Between the two planetary stages of a robot joint, this part collects the pull of three planets and turns the next sun.

- Three planet pins at radius 12, 120° apart, each with a 3 mm stub up to 1.9 long and a 0.2 fillet at its shoulder. They stand out to the rear only.
- The next sun ends in an external spline on the axis: 16 teeth, module 0.5, 20°, shift +0.3, turned to 8.45 across and 2 mm long.
- Peak torque 4.2 N m: 116 N a pin, acting 1.75 mm behind the part. Up to 444 rpm.
- Room: the planets' thrust washers bear on its rear face; another rotating plate lies 2.3 mm ahead of that face. The ring gear's teeth leave 39 mm across.
- It runs in grease.
- 1,500 needed a year.

With 2.3 mm between the washers and the next plate, a flat part 2 mm thick leaves 0.3 to run free. The thin plate must hold cantilevered pins and a spline, so I choose 42CrMo4.

The outline is laser-cut: three arms with 5 mm tip radii round the pins, joined by hollow arcs of 20 mm. The metal between the arms would carry little, and the waist still keeps 4.5 mm round the spline. The tips reach 17 mm from the axis, 2.5 inside the ring's teeth.

The pin holes are reamed to 2.98 for a press fit, with mouths of 3.4 on the rear face to clear the fillets. Drilling them in one jig with the centre hole keeps the three planets evenly spaced.

The spline is broached from a 7.4 hole to 8.4, tight on the sun's tips. Its flanks carry 4.2 / 0.00395 = 1,060 N over 16 × 0.5 × 2 = 16 mm², about 66 MPa.

The model, in FreeCAD:

```python
"""First carrier."""

import math
import FreeCAD as App
import Part
from FreeCAD import Vector

PIN_PRESS = 0.02
MODULE = 0.5
PRESSURE_ANGLE = 20
SHIFT = 0.3
THINNER = 0.01
SUN_TEETH, PLANET_TEETH = 16, 32
ORBIT = MODULE * (SUN_TEETH + PLANET_TEETH) / 2
SPLINE_BORE, SPLINE_D = 7.4, 8.4  # each sun's teeth, turned down, are the spline that drives it
STUB_D = 3
STUB_FILLET = 0.2
SPIDER_T, SPIDER_TIP_R, SPIDER_WAIST_R = 2, 5, 20  # first carrier


def polar(radius, degrees):
    return Vector(radius * math.cos(math.radians(degrees)), radius * math.sin(math.radians(degrees)), 0)


def tooth_points(teeth, root_r, tip_r):
    """For each tooth its rising flank and its falling flank, anticlockwise, the first tooth on +x."""
    alpha = math.radians(PRESSURE_ANGLE)
    pitch_r = MODULE * teeth / 2
    base_r = pitch_r * math.cos(alpha)
    thickness = MODULE * (math.pi / 2 + 2 * SHIFT * math.tan(alpha)) - THINNER
    flank = []
    for k in range(6):
        r = root_r + (tip_r - root_r) * k / 5
        roll = math.acos(min(base_r / r, 1))
        flank.append((r, math.degrees(thickness / (2 * pitch_r) + math.tan(alpha) - alpha - math.tan(roll) + roll)))
    middles = [360 * k / teeth for k in range(teeth)]
    return [([polar(r, m - a) for r, a in flank], [polar(r, m + a) for r, a in flank[::-1]]) for m in middles]


def gear_face(teeth, root_r, tip_r):
    points = tooth_points(teeth, root_r, tip_r)
    edges = []
    for k, (rising, falling) in enumerate(points):
        following = points[(k + 1) % teeth][0]
        middle = 360 * k / teeth
        rise, fall = Part.BSplineCurve(), Part.BSplineCurve()
        rise.interpolate(rising)
        fall.interpolate(falling)
        edges += [
            rise.toShape(),
            Part.Arc(rising[-1], polar(tip_r, middle), falling[0]).toShape(),
            fall.toShape(),
            Part.Arc(falling[-1], polar(root_r, middle + 180 / teeth), following[0]).toShape(),
        ]
    return Part.Face(Part.Wire(edges))


STUB_SEAT_D = STUB_D - PIN_PRESS
STUB_MOUTH = STUB_D + 2 * STUB_FILLET


def spider_outline():
    """Three round arms, joined by hollow arcs that touch them."""
    reach = SPIDER_TIP_R + SPIDER_WAIST_R
    waist_at = ORBIT / 2 + math.sqrt(reach ** 2 - 0.75 * ORBIT ** 2)
    edges = []
    for angle in (0, 120, 240):
        arm, following = polar(ORBIT, angle), polar(ORBIT, angle + 120)
        before, after = polar(waist_at, angle - 60), polar(waist_at, angle + 60)
        enters = arm + (before - arm) * (SPIDER_TIP_R / reach)
        leaves = arm + (after - arm) * (SPIDER_TIP_R / reach)
        arrives = following + (after - following) * (SPIDER_TIP_R / reach)
        edges.append(Part.Arc(enters, polar(ORBIT + SPIDER_TIP_R, angle), leaves).toShape())
        edges.append(Part.Arc(leaves, polar(waist_at - SPIDER_WAIST_R, angle + 60), arrives).toShape())
    return Part.Face(Part.Wire(edges))


carrier = spider_outline().extrude(Vector(0, 0, SPIDER_T))

# holes that enter from behind
mouth_depth = (STUB_MOUTH - STUB_SEAT_D) / 2
for angle in (0, 120, 240):
    center = polar(ORBIT, angle)
    carrier = carrier.cut(Part.makeCylinder(STUB_SEAT_D / 2, SPIDER_T, center))
    carrier = carrier.cut(Part.makeCone(STUB_MOUTH / 2, STUB_SEAT_D / 2, mouth_depth, center))

carrier = carrier.cut(Part.makeCylinder(SPLINE_BORE / 2, SPIDER_T))
spline_spaces = gear_face(SUN_TEETH, (SPLINE_BORE - 0.2) / 2, SPLINE_D / 2)
carrier = carrier.cut(spline_spaces.extrude(Vector(0, 0, SPIDER_T)))

result = carrier
Part.show(result)
```
